Bottles on our filling conveyor are steered by two aluminium guide rails, and they mustn't be scratched or held back. Design the face that they touch.

The rail is 2020 mm long and its front is 20 mm high. Along the middle of the front runs a dovetail groove, 8 mm wide at the mouth, 12 at the bottom and 3 deep. End plugs close both ends of the rail and stand 4 mm proud of its front. Bottles are round, of glass or plastic, and rub along at up to 10 m/min while others queue behind them. The side force is a few tens of newtons, spread over several bottles. Product gets spilled on it and it is wiped daily. The room is at 10 to 35 °C. We use 600 a year.

UHMW-PE slides on glass and plastic without marking them and doesn't mind spills. The section is the same all along, so it is extruded and cut to length. The dovetail is part of the section: the face slides in from one end and needs no screws for bottles to catch on. Tail and groove have the same nominal size, so the extrusion must run on the small side.

It stands 4 mm in front of the rail, level with the plugs, and covers the full 20 mm height so that no bottle touches aluminium. Both front edges are rounded 2 mm, so a bottle's shoulder or label doesn't meet a sharp corner.

The weak point is heat. The face grows about 0.18 mm per metre and kelvin more than the rail, so the 15 K from 20 to 35 °C make it 5.5 mm longer. At the rail's full 2020 mm it would push against the plugs and bow or force them out, so it is cut to 2012 mm at 20 °C. That leaves 2.5 mm free at 35 °C, and at 10 °C a gap of 12 mm in all, which a round bottle bridges. Bottles drag the face along, so the whole gap can open at the end where they come in. One 66 mm across dips about 0.6 mm into it and then meets the face's sawn end, so the front corner of both ends is rounded 1 mm after sawing, and the end's upper and lower edges with it. The cut length still needs a trial in a warm room.

The model, in CadQuery:

```python
"""Rail face. The rail's back lies on y = 0, its front on y = 14; the bottles run at +y."""

import cadquery as cq

RAIL_L = 2020
RAIL_H = 20
RAIL_T = 14
RAIL_FACE_T = 4
RAIL_FACE_L = RAIL_L - 8  # cut at 20 °C, with room to grow between the end plugs
RAIL_DOVETAIL = [(RAIL_T, -4), (RAIL_T, 4), (RAIL_T - 3, 6), (RAIL_T - 3, -6)]


def make_rail_face():
    dovetail = (
        cq.Workplane("YZ")
        .polyline(RAIL_DOVETAIL)
        .close()
        .extrude(RAIL_FACE_L / 2, both=True)
    )
    return (
        cq.Workplane("YZ")
        .center(RAIL_T + RAIL_FACE_T / 2, 0)
        .rect(RAIL_FACE_T, RAIL_H)
        .extrude(RAIL_FACE_L / 2, both=True)
        .edges("|X and >Y")
        .fillet(2)
        .edges("|Z and >Y")  # the sawn ends, which bottles run onto
        .fillet(1)
        .union(dovetail)
    )


result = make_rail_face()
```
